- Job: protect the stem of a small catamaran's hull, and whatever it nudges.
- Datum: hull centre line at the stem, at the height of the hull's widest line; distances run aft, up and down.
- Hull half width at that line: 50 mm at the stem, 80 mm at 150 aft, 106 mm at 300 aft.
- Hull top: 92 mm up at the stem, 140 mm up at 300 aft; its sides lean in 8°.
- Hull bottom: 230 mm down at the stem, 280 mm down at 300 aft; its sides lean in 4° at the stem, 7° at 300 aft.
- Corner radii of the hull's section: top 20 mm at the stem, 23 mm at 300 aft; bottom 22 mm at the stem, 44 mm at 300 aft.
- The stem face leans back 4° both above and below the datum; its edges are rounded to 16 mm.
- Room: 90 mm ahead of the stem; cover no more than 300 mm aft.
- Load: a 520 kg boat touching a quay at 0.5 m/s, all on one cap.
- Salt water and strong sun. 12 a year.

The knock carries ½ × 520 × 0.5² = 65 J. Stopped over 50 mm, that is a mean force of 1.3 kN, so the cap needs depth and give more than strength. EPDM stands sun and salt water.

The nose reaches 70 mm ahead of the stem. Behind an 11 mm front wall lies an air cushion, closed by the stem and the glue round it, which lets the nose fold and spreads the stop over its depth; the hull carries the force from the first touch. Aft of the stem the wall is about 6 mm and follows the hull, with a 0.2 mm gap for glue. Only at the stem's rounded edges does the socket stay square, and stand clear of them.

The edge lies 115 mm aft on the sides and runs back to 265 mm over the top, for more bonded area. The hull widens aft, so in compression moulding the core draws aft and the cavity forward, with no side cores. How much of the 65 J the cushion absorbs is to be tested.

CAD program (build123d, mm):

```python
"""Bow cap, in the hull's own coordinates: x runs aft, z up.

The brief's datum lies at x = -2030 (STEM), y = 0, z = 500 (KNUCKLE, the hull's widest line).
"""

import functools
import math
from build123d import *

BOND = 0.2
HULL_HALF = 200
STEM_HALF = 50
TRANSOM_HALF = 182
BOW, STEM, TRANSOM = -2100, -2030, 2100
KNUCKLE, SHEER, STEM_TOP, TOPSIDE_LEAN = 500, 662, 592, 8
KEEL_LINE, FOREFOOT, RUN = 110, 270, 320  # heights of the hull's bottom: amidships, at the stem, near the stern
END_RAKE = 4
CAP_WALL, CAP_ROUND, CAP_TOP_X, CAP_SIDE_X = 6, 60, -1765, -1915


def tan(degrees):
    return math.tan(math.radians(degrees))


def ease(x, x0, x1):
    """0 before x0, 1 past x1, and fair between."""
    t = min(max((x - x0) / (x1 - x0), 0), 1)
    return t ** 3 * (10 - 15 * t + 6 * t * t)


def rounded_outline(corners):
    """A flat face through corners (u, v) or (u, v, radius)."""
    with BuildSketch() as outline:
        with BuildLine():
            Polyline(*[c[:2] for c in corners], close=True)
        make_face()
        for c in corners:
            if len(c) > 2:
                fillet(outline.vertices().sort_by_distance((*c[:2], 0))[0], c[2])
    face = outline.face()
    return face if face.normal_at().Z > 0 else -face


def half_breadth(x):
    bow, stern = max(-200 - x, 0) / (-200 - STEM), max(x - 700, 0) / (TRANSOM - 700)
    return HULL_HALF - (HULL_HALF - STEM_HALF) * bow ** 2.6 - (HULL_HALF - TRANSOM_HALF) * stern ** 2.6


def topside(x):
    """Height over the knuckle, lean and corner radius of the hull top."""
    height = SHEER - KNUCKLE - (SHEER - STEM_TOP) * (max(-1200 - x, 0) / (-1200 - STEM)) ** 2.6
    return height, tan(TOPSIDE_LEAN), 20 + 12 * ease(x, STEM, -1200)


def underside(x):
    """Depth under the knuckle, lean and bilge radius of the hull bottom."""
    rise = (FOREFOOT - KEEL_LINE) * (max(200 - x, 0) / (200 - STEM)) ** 2.6 + (RUN - KEEL_LINE) * ease(x, 550, 1600)
    fullness = (half_breadth(min(x, 0)) - STEM_HALF) / (HULL_HALF - STEM_HALF)
    return KNUCKLE - KEEL_LINE - rise, 0.07 + 0.14 * fullness + 0.08 * ease(x, 300, 1600), 22 + 60 * fullness - 22 * ease(x, 550, 1600)


def nose_section(x, grow, full=1):
    """The whole hull's section near the stem, grown all round; full under 1 closes it in."""
    (up, lean_up, r_up), (down, lean_down, r_down) = topside(x), underside(x)
    half, drop = half_breadth(x) + grow, CAP_ROUND * (1 - full)
    side = [((half - lean_down * (down + grow)) * full, drop - down - grow, r_down * full), (half * full, 0, 10 * grow), ((half - lean_up * (up + grow)) * full, up + grow - drop, r_up * full)]
    return Plane((x, 0, KNUCKLE), x_dir=(0, 1, 0), z_dir=(1, 0, 0)) * rounded_outline(side + [(-u, v, r) for u, v, r in side[::-1]]).outer_wire()


@functools.cache
def cap_body():
    """The outside of the rubber nose: the hull's lines grown by its wall, and closed in a round stem."""
    nose = [Pos((BOW - STEM) * math.sin(a) / math.sin(1.4), 0, 0) * nose_section(STEM, CAP_WALL, math.cos(a)) for a in (1.4, 1.1, 0.8, 0.5)]
    return Solid.make_loft(nose + [nose_section(STEM + 32 * k, CAP_WALL) for k in range(10)])


@functools.cache
def cap_socket():
    socket = Solid.make_loft([nose_section(STEM - 10 + 55 * k, BOND) for k in range(7)])
    for side in (1, -1):
        socket = socket.split(Plane((STEM, 0, KNUCKLE), z_dir=(-1, 0, side * tan(END_RAKE))), Keep.BOTTOM)
    return socket


def cap_hollow():
    """The air cushion ahead of the stem"""
    rows = [((BOW + 11 - STEM) * math.sin(a) / math.sin(1.3), 0.88 * math.cos(a)) for a in (1.3, 1, 0.7, 0.35)] + [(24, 0.88)]
    return Solid.make_loft([Pos(x, 0, 0) * nose_section(STEM, 1, full) for x, full in rows], ruled=True)


def cap_zone():
    """What lies ahead of the cap's edge."""
    side = rounded_outline([(BOW - 40, 180), (CAP_SIDE_X, 180), (CAP_SIDE_X, 566, 100), (CAP_TOP_X, 612, 20), (CAP_TOP_X, 700), (BOW - 40, 700)])
    return Solid.extrude(Plane.XZ.offset(-160) * side, (0, -320, 0))


with BuildPart() as cap:
    add(cap_body())
    add(cap_zone(), mode=Mode.INTERSECT)
    add(cap_socket(), mode=Mode.SUBTRACT)
    add(cap_hollow(), mode=Mode.SUBTRACT)

result = cap.part
```
